One bracket holds the boards, camera and lamps of a small pipe robot; 20 a year. Datum: centre line at the top of two support posts, x rearward, z up.

The posts take M2 screws from above at x = 1.9, y = ±18. A battery 25 mm wide lies below, its top at z = -1.4; it may swell by 1.4 mm, up to z = 0.

To hold:
- main board, 27 wide, 1 thick, underside z = 2, screw hole (7.2, -7) with an M2 nut soldered on top, and pin tails 0.7 below the board at y = ±11.4
- camera controller, 27 wide, 1.6 thick, underside z = 10.5; both boards slide in from behind
- inertial board, centre x = 14.6, M2 holes 20.3 × 12.7
- range board, one M2 screw at x = -25.6, z = 17.2
- camera with Ø10 lens, front at x = -36.8, z = -0.7
- lamps, Ø9.4 × 1.4, at y = ±10.5 beside it

Large gears, Ø21 and centred at x = ±13.75, turn below z = 0.2 at y = 19.3 to 23.3, and motor leads pass over them. The cover's roof is at z = 22. Expect 5 g shocks on some 30 g.

The devices sit at several heights and face different ways, so I make one open frame instead of several brackets. Powder-printed PA12 suits it: the undercut cradles need no supports, and M2 screws form their own threads in 1.7 mm holes. The load is small, 0.03 × 9.81 × 5 = 1.5 N.

Two uprights over the posts are grooved for both boards with 0.3 mm of play, so these slide in from behind. A 2 mm cross bar under them is grooved for the pin tails, and a lug on it takes the main board's single screw, with the head sunk clear of the battery.

The inertial board stands on a bridge, on pads 1 mm high that lengthen the threads to 2.4 mm. Two rails run forward over the battery and bend down to the nose, where three cradles take the camera and lamps for gluing. A mast behind them carries the range board. Slanted guards 2.2 mm thick keep the motor leads off the gears.

The model, in CadQuery:

```python
"""Electronics bracket."""

import cadquery as cq

SIDES = {"left": -1, "right": 1}
M2_CLEAR = 2.2
M2_PILOT = 1.7
M2_SINK = 4.5
TUB_H = 20
WALL = 1.5
TUB_Z = 16.5  # ground clearance
LAP = 6.5
SHELL_Z = TUB_Z + TUB_H - LAP
WINDOW_Z = 12.8
EYE_Z = SHELL_Z + WINDOW_Z
BRACKET_Z = TUB_Z + WALL
BRACKET_H = 14.4
POST_X = 1.9
POST_L = 5
EAR_Y, EAR_REACH, EAR_T = 18, 20, 2
TAB_BOSS = 1.4
CELL_T = 9
TAPE_T = 0.5
GUARD_SHEET = 0.2
CELL_SWELL = 1.4
POST_H = BRACKET_H + TAPE_T + CELL_T + GUARD_SHEET + CELL_SWELL
FRAME_Z = BRACKET_Z + POST_H
FRAME_Y, RAIL_Y, RAIL_T = 16, 11.3, 2
KNEE_X, KNEE_R = -25.8, 6.2
NOSE_X, NOSE_Z, CRADLE_L = -36.8, -6.7, 5.6
GANTRY_X, GANTRY_T, GANTRY_Z, MAST_X, MAST_W = -30.1, 1.8, 5.6, -22.6, 5
TAB_X, TAB_Z, MAST_STEP = -25.6, 17.2, 0.8
UPRIGHT_Y, BEAM_Z, BRIDGE_Z, BRIDGE_T = 13.1, 12.6, 16, 1.4
BOARD_PLAY = 0.3
IMU_PAD_D, IMU_PAD_H = 4.4, 1  # lengthen the threads upward, so that no screw reaches down to the camera controller
GUARD_TIP, GUARD_T = (12.2, 12), 2.2
BOARD_W = 27
MAIN_T = 1
HEADER_PITCH = 2.54
HEADER_Y = 11.43
SOCKET_H = 5
PCB_T = 1.6
IMU_L = 25.4
IMU_HOLES = (20.32, 12.7)
IMU_X = POST_X + IMU_L / 2
MAIN_Z = FRAME_Z + RAIL_T
MAIN_TOP = MAIN_Z + MAIN_T
ESP_Z = MAIN_TOP + SOCKET_H + HEADER_PITCH
BOARD_SCREW = (7.2, -7)
HEAD_RECESS = 0.4  # keeps the screw's head off the cell
LENS_D = 10
LENS_L = 3.3
NECK_D = 7.4
NECK_L = 2.2
HOLDER_D = 8.6
HOLDER_L = 2
CAMERA_W = 9
LAMP_Y = 10.5
LAMP_D = 9.4
LAMP_CHIP = 5
LAMP_LIP = 1.6
SEAT_PLAY, LAMP_PLAY = 0.1, 0.3


def block(x0, x1, y0, y1, z0, z1):
    """A box between two corners."""
    return (
        cq.Workplane("XY")
        .box(abs(x1 - x0), abs(y1 - y0), abs(z1 - z0))
        .translate(((x0 + x1) / 2, (y0 + y1) / 2, (z0 + z1) / 2))
    )


def rod(d, z0, z1, *places):
    """Upright cylinders from z0 to z1."""
    return cq.Workplane("XY", origin=(0, 0, z0)).pushPoints(places).circle(d / 2).extrude(z1 - z0)


def rod_x(d, x0, x1, *places):
    """Lengthwise cylinders from x0 to x1, at places (y, z)."""
    return cq.Workplane("YZ", origin=(x0, 0, 0)).pushPoints(places).circle(d / 2).extrude(x1 - x0)


def imu_screws():
    return [(IMU_X + i * IMU_HOLES[0] / 2, j * IMU_HOLES[1] / 2) for i in (-1, 1) for j in (-1, 1)]


post0, post1, eye = POST_X - POST_L / 2, POST_X + POST_L / 2, EYE_Z - FRAME_Z
floor, cradle_end, gantry_end = NOSE_Z + RAIL_T, NOSE_X + CRADLE_L, MAST_X + 2.3
neck, lamp_seat = NOSE_X + LENS_L, LAMP_D / 2 + LAMP_PLAY / 2
imu_rear = POST_X + IMU_L
frame = cq.Workplane("XY")
for side in SIDES.values():
    # rail: runs forward over the cell and bends down to the nose
    rail_mid = side * (RAIL_Y + FRAME_Y) / 2
    rail = (
        cq.Workplane("XZ", origin=(0, side * FRAME_Y, 0))
        .polyline([(post1, RAIL_T), (KNEE_X, RAIL_T), (KNEE_X, floor), (NOSE_X, floor), (NOSE_X, NOSE_Z),
                   (KNEE_X + RAIL_T, NOSE_Z), (KNEE_X + RAIL_T, 0), (post1, 0)])
        .close()
        .extrude(side * (FRAME_Y - RAIL_Y))
        .edges(cq.selectors.NearestToPointSelector((KNEE_X, rail_mid, RAIL_T)))
        .fillet(KNEE_R)
        .edges(cq.selectors.NearestToPointSelector((KNEE_X + RAIL_T, rail_mid, 0)))
        .fillet(KNEE_R - RAIL_T)
    )
    frame = frame.union(rail)
    # gantry leg, with a lug that ties it to the rail
    lug = cq.Workplane("XZ", origin=(gantry_end, side * FRAME_Y, GANTRY_Z - 2.2))
    frame = (
        frame
        .union(block(GANTRY_X, GANTRY_X + GANTRY_T, side * RAIL_Y, side * FRAME_Y, floor, GANTRY_Z))
        .union(block(GANTRY_X, gantry_end, side * RAIL_Y, side * FRAME_Y, GANTRY_Z - GANTRY_T, GANTRY_Z))
        .union(lug.circle(2.2).extrude(side * (FRAME_Y - RAIL_Y)))
        .cut(lug.center(0.6, -0.6).circle(0.6).extrude(side * (FRAME_Y - RAIL_Y), combine=False))
    )
    # upright, ear and top beam
    frame = (
        frame
        .union(block(post0, post1, side * UPRIGHT_Y, side * FRAME_Y, 0, BRIDGE_Z - BRIDGE_T))
        .union(block(post0, post1, side * FRAME_Y, side * EAR_REACH, 0, EAR_T))
        .cut(rod(M2_CLEAR, 0, EAR_T, (POST_X, side * EAR_Y)))
        .union(block(post1, imu_rear, side * UPRIGHT_Y, side * FRAME_Y, BEAM_Z, BRIDGE_Z - BRIDGE_T + 0.2))
    )
    # slanted guard: keeps the motor lead off the large gear
    tip_x, tip_z = GUARD_TIP
    guard = (
        cq.Workplane("XZ", origin=(0, side * EAR_REACH, 0))
        .polyline([(post1, 0), (post1 + 1.2, 0), (tip_x + 0.9, tip_z - 0.6), (tip_x - 0.6, tip_z + 0.4), (post1, EAR_T)])
        .close()
        .extrude(side * GUARD_T)
        .edges("|Y")
        .filter(lambda e: e.Center().z > tip_z - 1)
        .fillet(0.7)
    )
    frame = (
        frame
        .union(guard)
        .union(block(post1, post1 + 4, side * (FRAME_Y - 1.6), side * FRAME_Y, 4.6, 6))
        .union(block(post1 + 2.4, post1 + 4, side * FRAME_Y, side * (EAR_REACH - GUARD_T + 0.5), 4.6, 6))
    )
    # slots for the main board and the camera controller
    slot_y = side * (BOARD_W / 2 + BOARD_PLAY)
    frame = (
        frame
        .cut(block(post0, post1, 0, slot_y, RAIL_T, RAIL_T + MAIN_T + BOARD_PLAY))
        .cut(block(post0, post1, 0, slot_y, ESP_Z - FRAME_Z - BOARD_PLAY, ESP_Z - FRAME_Z + PCB_T + BOARD_PLAY))
    )
# cross bar under the boards, grooved for the sockets' pins
frame = frame.union(block(post0, post1, -RAIL_Y, RAIL_Y, 0, RAIL_T))
for side in SIDES.values():
    frame = frame.cut(block(post0 - 6, post1, side * (HEADER_Y - 1.1), side * (HEADER_Y + 1.1), 1, RAIL_T))
# a lug on it holds the main board
sink = cq.Solid.makeCone(M2_SINK / 2, M2_CLEAR / 2, (M2_SINK - M2_CLEAR) / 2, pnt=cq.Vector(*BOARD_SCREW, HEAD_RECESS))
frame = (
    frame
    .union(block(post1, BOARD_SCREW[0], BOARD_SCREW[1] - 3, BOARD_SCREW[1] + 3, 0, RAIL_T))
    .union(rod(6, 0, RAIL_T, BOARD_SCREW))
    .cut(rod(M2_SINK, 0, HEAD_RECESS, BOARD_SCREW))
    .cut(cq.Workplane(obj=sink))
    .cut(rod(M2_CLEAR, 0, RAIL_T + 1, BOARD_SCREW))
)
# bridge for the inertial board
rear_bridge = (
    cq.Workplane("XZ")
    .polyline([(imu_rear - POST_L, BRIDGE_Z - BRIDGE_T), (imu_rear + 2.4, BRIDGE_Z - BRIDGE_T), (imu_rear + 2.4, BRIDGE_Z - 0.5),
               (imu_rear, BRIDGE_Z), (imu_rear - POST_L, BRIDGE_Z)])
    .close()
    .extrude(FRAME_Y, both=True)
)
corners = (
    cq.Workplane("XY", origin=(0, 0, BEAM_Z))
    .pushPoints([(imu_rear + 2.4, FRAME_Y), (imu_rear + 2.4, -FRAME_Y)])
    .polygon(4, 2 * 1.2)
    .extrude(BRIDGE_Z - BEAM_Z)
)
frame = (
    frame
    .union(block(POST_X, POST_X + POST_L, -FRAME_Y, FRAME_Y, BRIDGE_Z - BRIDGE_T, BRIDGE_Z))
    .union(rear_bridge)
    .cut(corners)
    .union(rod(IMU_PAD_D, BRIDGE_Z, BRIDGE_Z + IMU_PAD_H, *imu_screws()))
    .cut(rod(M2_PILOT, BRIDGE_Z - BRIDGE_T, BRIDGE_Z + IMU_PAD_H, *imu_screws()))
)
# gantry beam, and the mast for the range carrier
tab = (
    block(TAB_X - 2.7, MAST_X, -MAST_W / 2, MAST_W / 2, TAB_Z - EAR_T, TAB_Z)
    .edges("|Z and <X")
    .chamfer(1.3)
)
boss = cq.Solid.makeCone(1.8, 2.3, TAB_BOSS, pnt=cq.Vector(TAB_X, 0, TAB_Z - EAR_T - TAB_BOSS))
frame = (
    frame
    .union(block(MAST_X, gantry_end, -RAIL_Y, RAIL_Y, GANTRY_Z - GANTRY_T, GANTRY_Z))
    .union(block(MAST_X, gantry_end, -MAST_W / 2, MAST_W / 2, GANTRY_Z, TAB_Z - MAST_STEP))
    .union(tab)
    .union(cq.Workplane(obj=boss))
    .cut(rod(M2_PILOT, TAB_Z - EAR_T - TAB_BOSS, TAB_Z, (TAB_X, 0)))
)
# nose: three cradles on a floor
frame = (
    frame
    .union(block(NOSE_X, GANTRY_X + 3.6, -RAIL_Y, RAIL_Y, NOSE_Z, floor))
    .union(block(NOSE_X, cradle_end, -FRAME_Y, FRAME_Y, floor, eye - 2.2))
)
for side in SIDES.values():
    # horn over the lamp's rim
    horn = rod_x(2 * (FRAME_Y - LAMP_Y), NOSE_X + LAMP_LIP, cradle_end, (side * LAMP_Y, eye)).intersect(
        block(NOSE_X + LAMP_LIP, cradle_end, side * (LAMP_Y + LAMP_D / 4), side * (LAMP_Y + 3 * LAMP_D / 4), eye, eye + 1.8)
    )
    chip_y, chip_w, chip_h = side * (LAMP_Y - 0.3), LAMP_CHIP + 1.4, LAMP_D - 0.8
    frame = (
        frame
        .union(block(NOSE_X, cradle_end, side * LAMP_Y, side * FRAME_Y, floor, eye))
        .union(horn)
        .cut(rod_x(2 * lamp_seat, NOSE_X + LAMP_LIP, cradle_end, (side * LAMP_Y, eye)))
        .cut(block(NOSE_X, NOSE_X + LAMP_LIP, chip_y - chip_w / 2, chip_y + chip_w / 2, eye - chip_h / 2, eye + chip_h / 2))
    )
# a nick in the nose parts each lamp's cradle from the camera's
nicks = (
    cq.Workplane("XY", origin=(0, 0, NOSE_Z))
    .pushPoints([(NOSE_X, side * (LENS_D / 2 + 0.6)) for side in SIDES.values()])
    .polygon(4, 2 * 0.4)
    .extrude(eye - NOSE_Z)
)
frame = frame.cut(nicks)
# the camera's neck lies between two horns, and is glued to them and to its cradle
back = neck + NECK_L + HOLDER_L
frame = (
    frame
    .cut(rod_x(LENS_D + 3 * SEAT_PLAY, NOSE_X, neck + SEAT_PLAY, (0, eye)))
    .union(rod_x(NECK_D + 2 * SEAT_PLAY + 2, neck + SEAT_PLAY, neck + NECK_L - SEAT_PLAY, (0, eye)))
    .cut(block(neck, neck + NECK_L, -(NECK_D + SEAT_PLAY) / 2, (NECK_D + SEAT_PLAY) / 2, eye, eye + LENS_D))
    .cut(rod_x(NECK_D + SEAT_PLAY, neck, neck + NECK_L, (0, eye)))
    .cut(rod_x(HOLDER_D + 2 * SEAT_PLAY, neck + NECK_L - SEAT_PLAY, neck + NECK_L + HOLDER_L, (0, eye)))
    .cut(block(back - 0.2, KNEE_X, -CAMERA_W / 2 - 0.2, CAMERA_W / 2 + 0.2, eye - CAMERA_W / 2 - SEAT_PLAY, eye))
)

result = frame
```
